The front wheels of a rubber track run in pairs, one on each side of an aluminium carrier plate 15.88 mm thick. Something must hold each wheel off the plate, and that is this part.

The wheels turn on a fixed 12 mm axle through the plate. Measured from the plate's middle, the inner face of each wheel's bearings belongs at 17 mm. A lock nut on the axle's end clamps the wheel's bearings against this part and the plate. The bearing's inner ring is 18 mm across at its face; beyond it lie the seal and the turning hub, which must not be touched. The hub begins at 32 mm across and stands 1 mm nearer the plate than the bearing, at 16 mm.

Nothing slides on it, but it sits in mud and spray. We need 400 a year.

Half the plate is 7.94 mm, so the spacer is 9.06 mm long. It stands still and is only pressed lengthwise, so it needs neither hardness nor a bearing surface.

I turn it from 6061-T6 bar in two set-ups, so that both ends are cut clean. It is the same kind of metal as the plate it sits on, and black anodising protects it from wet grit.

The outside is 19 mm with 0.5 mm chamfers. That makes the end faces 18 mm across: they reach the edge of the bearing's inner ring and stay off the seal. The bore is 12.2 mm and slides freely over the 12 mm axle, with the same chamfers to lead it on. The wall is 3.4 mm.

Both ends are alike, so it can't be fitted the wrong way round.

The part in CadQuery (millimetres):

```python
"""Idler spacer."""

import cadquery as cq

CARRIER_T = 15.88
LEAD_IN = 0.5
IDLER_IN = 17
IDLER_SPACER_D = 19
IDLER_BOLT = 12


result = (
    cq.Workplane("XY", origin=(0, 0, CARRIER_T / 2))
    .circle(IDLER_SPACER_D / 2)
    .circle((IDLER_BOLT + 0.2) / 2)
    .extrude(IDLER_IN - CARRIER_T / 2)
    .faces("<Z or >Z")
    .edges()
    .chamfer(LEAD_IN)
)
```
